This plate closes a compressor's cylinder and carries its two reed valves. Positions (x, y) are from the cylinder's axis.

- Below: a sleeve with a 65 mm bore and a rim 71.9 mm across, sealed by an O-ring 66 x 1.5. The piston comes within 1.2 mm at top dead centre. It is rigid with its rod and rocks about a line along x, 70.8 mm from a crank pin of 8 mm throw, so just before and after that its rim comes within 0.5 mm.
- Above: a head with its intake chamber at negative y and its delivery chamber at positive y, each 62 x 28.5 mm, centred at y = -17.25 and 17.25.
- Outline, to match the head and the crankcase round the sleeve: 89 x 97 mm.
- M5 screws pass at (±37, ±35), (13, -41) and (-13, 41). A 3 mm dowel stands at (10, 45).
- Reeds: 0.25 mm thick, 14 mm wide, round-tipped. Two M3 screws, 6.4 mm apart, hold each one 24 mm from its port's centre. The heel reaches 4.5 mm behind them. The screw heads are 1.65 mm high.
- Pressure: 8.6 bar, or 2,850 N upward.
- 40,000 a year.

Reeds seal only on flat faces, so the plate is aluminium 5052-H32, milled and then ground to 5.7 mm.

The intake reed opens toward the piston and must not be struck. It lies in a recess 1.5 mm deep, with 0.5 mm of play round its outline. Its screw heads then stand only 0.4 mm below the plate, inside the 1.2 mm gap. As the piston rocks, it rises under them by up to 0.4 mm more than at top dead centre, which leaves 0.4 mm clear. The delivery reed lies on the flat top.

Both ports are 10 mm, at x = 11 and y = ±19.5, with the reed screws at x = -13. There the whole recess stays within the 65 mm bore and does not cut into the sleeve's seal.

The O-ring's groove is 1.1 mm deep, which squeezes the ring by 27%. Its inner wall is 66.6 mm across, so the ring stretches onto it and stays put when the plate is turned over. The screw pattern would also fit after half a turn. The 3.6 mm dowel hole prevents that mistake.

The model, in CadQuery:

```python
"""Valve plate."""

import cadquery as cq

TOP_L = 89
TOP_W = 97
TOP_R = 6
SCREW_EDGE = 7.5
CORNER_Y = 35
SIDE_X = 13
CORNERS, CORNER_X, SIDE_Y = [(x, y) for x in (-1, 1) for y in (-1, 1)], TOP_L / 2 - SCREW_EDGE, TOP_W / 2 - SCREW_EDGE
SIDE_SCREWS = [(SIDE_X, -SIDE_Y), (-SIDE_X, SIDE_Y)]
HEAD_SCREWS = [*((x * CORNER_X, y * CORNER_Y) for x, y in CORNERS), *SIDE_SCREWS]
DOWEL_D, DOWEL_AT = 3, (10, 45)  # lets a valve plate on one way only
VALVE_T = 5.7
RECESS = 1.5
REED_W = 14
REED_X = -13
REED_L = 24
PORT_D = 10
RING_GROOVE = (68.6, 2, 1.1)  # an O-ring 66 x 1.5 clings to its inner wall: mean diameter, width, depth
REED_HEEL = 4.5
HEEL_R = 3
REED_SCREWS = (-3.2, 3.2)
PORT_Y = 19.5


def posts(d, at):
    """Round posts through the plate's thickness, at a list of places."""
    return cq.Workplane("XY").pushPoints(at).circle(d / 2).extrude(VALVE_T)


def reed(play=0):
    """A round tip over the port, and a square heel behind the screws."""
    r = REED_W / 2 + play
    return (
        cq.Workplane("XY")
        .moveTo(REED_L, -r)
        .threePointArc((REED_L + r, 0), (REED_L, r))
        .lineTo(-REED_HEEL - play, r)
        .lineTo(-REED_HEEL - play, -r)
        .close()
        .extrude(RECESS)
        .edges("|Z")
        .edges("<X")
        .fillet(HEEL_R + play)
    )


mean, width, depth = RING_GROOVE
groove = cq.Workplane("XY").circle((mean + width) / 2).circle((mean - width) / 2).extrude(depth)

plate = (
    cq.Workplane("XY")
    .rect(TOP_L, TOP_W)
    .extrude(VALVE_T)
    .edges("|Z")
    .fillet(TOP_R)
    .cut(groove)
    .cut(reed(0.5).translate((REED_X, -PORT_Y, 0)))
    .cut(posts(PORT_D, [(REED_X + REED_L, y) for y in (-PORT_Y, PORT_Y)]))
    .cut(posts(3, [(REED_X, y + side) for y in (-PORT_Y, PORT_Y) for side in REED_SCREWS]))
    .cut(posts(5.5, HEAD_SCREWS))
    .cut(posts(DOWEL_D + 0.6, [DOWEL_AT]))
)

result = plate
```
